- Job: hold two M8 barrel sensors that watch a lift's upright tube and report both ends of its travel.
- Datum: the tube's axis, and the top of the base plate.
- Tube: 48 across. Sensor axes: 43 and 153 above the plate, pointing at the tube's axis, faces 1.8 from its surface. Detection is assured to 3.2.
- Sensors reach up to 14.2 in front of whatever holds them.
- Base plate: two M4 threads, 14 apart, 62 from the axis.
- On the same axis turn a pulley 61 across, 10 to 30 above the plate, and above 162 hangs a fixed ring 78 across.
- Leads may pull sideways with 5 N.
- Indoors, with vibration; 150 a year.

The tight number is the sensing gap: 1.8 set, 3.2 assured, so the top sensor may move by 1.4 at most. An upright 3 thick and 26 wide, loaded with 5 N at about 150 above its foot, bends by 0.46. At 2 thick it would bend by 1.5 and could lose the tube, so I take 3 mm S235.

It is an L, laser-cut and bent once. The upright's face stands 40 from the tube's axis, which leaves 9 to the pulley and lets the 14.2 of sensor reach the right gap. It is 160 high, and so ends 2 below the ring.

The foot, 32 long, points away from the tube, so both M4 screws can be reached from above. The sensor holes are 8.4, and nuts clamp each sensor and set its gap. Zinc plating protects it.

CAD program (OpenSCAD, mm):

```openscad
/* Switch bracket. z = 0 is the top of the base plate, x = 0 the upright's face toward the tube, whose axis stands at x = 40, y = 0. */

$fn = 96;
eps = 0.01;

FLOOR_Z = 44;
FLOOR_T = 5;
FLOOR_TOP = FLOOR_Z + FLOOR_T;
STROKE = 120;
SCREW_X = 174;
NUT_Z = 87;
SWITCH_Y = 130;
SWITCH_Z = NUT_Z + 5;
BRACKET_T = 3;
SWITCH_ZS = [SWITCH_Z, SWITCH_Z + STROKE - 10];
SWITCH_FEET = [for (u = [-1, 1]) [SCREW_X + u * 7, SWITCH_Y - 22]];
CLEAR_4 = 4.5;
BRACKET_W = 26;
FOOT_L = 32;

// A bore from z = 0 down to the given depth.
module hole(d, depth) {
    translate([0, 0, -depth - eps])
        cylinder(d = d, h = depth + 2 * eps);
}

// The quarter round of a bend, from its lowest point to its rightmost.
function bend(centre, r, steps = $fn / 4) =
    [for (i = [0 : steps]) let (a = -90 + 90 * i / steps) centre + r * [cos(a), sin(a)]];

// The section of a bent sheet: its outside corner is at the origin, radius is the inside one.
module folded(length, height, thickness, radius) {
    outer = radius + thickness;
    centre = [-outer, outer];
    inside = bend(centre, radius);
    polygon(concat(
        [[-length, 0]],
        bend(centre, outer),
        [[0, height], [-thickness, height]],
        [for (i = [len(inside) - 1 : -1 : 0]) inside[i]],
        [[-length, thickness]]
    ));
}

module switch_bracket() {
    difference() {
        rotate([90, 0, 0])
            linear_extrude(BRACKET_W, center = true)
                folded(FOOT_L, SWITCH_ZS[1] + 7 - FLOOR_TOP, BRACKET_T, BRACKET_T);
        for (z = SWITCH_ZS)
            translate([0, 0, z - FLOOR_TOP])
                rotate([0, 90, 0])
                    hole(8.4, BRACKET_T);
        for (p = SWITCH_FEET)
            translate([p[1] - SWITCH_Y, SCREW_X - p[0], BRACKET_T])
                hole(CLEAR_4, BRACKET_T);
    }
}

switch_bracket();
```
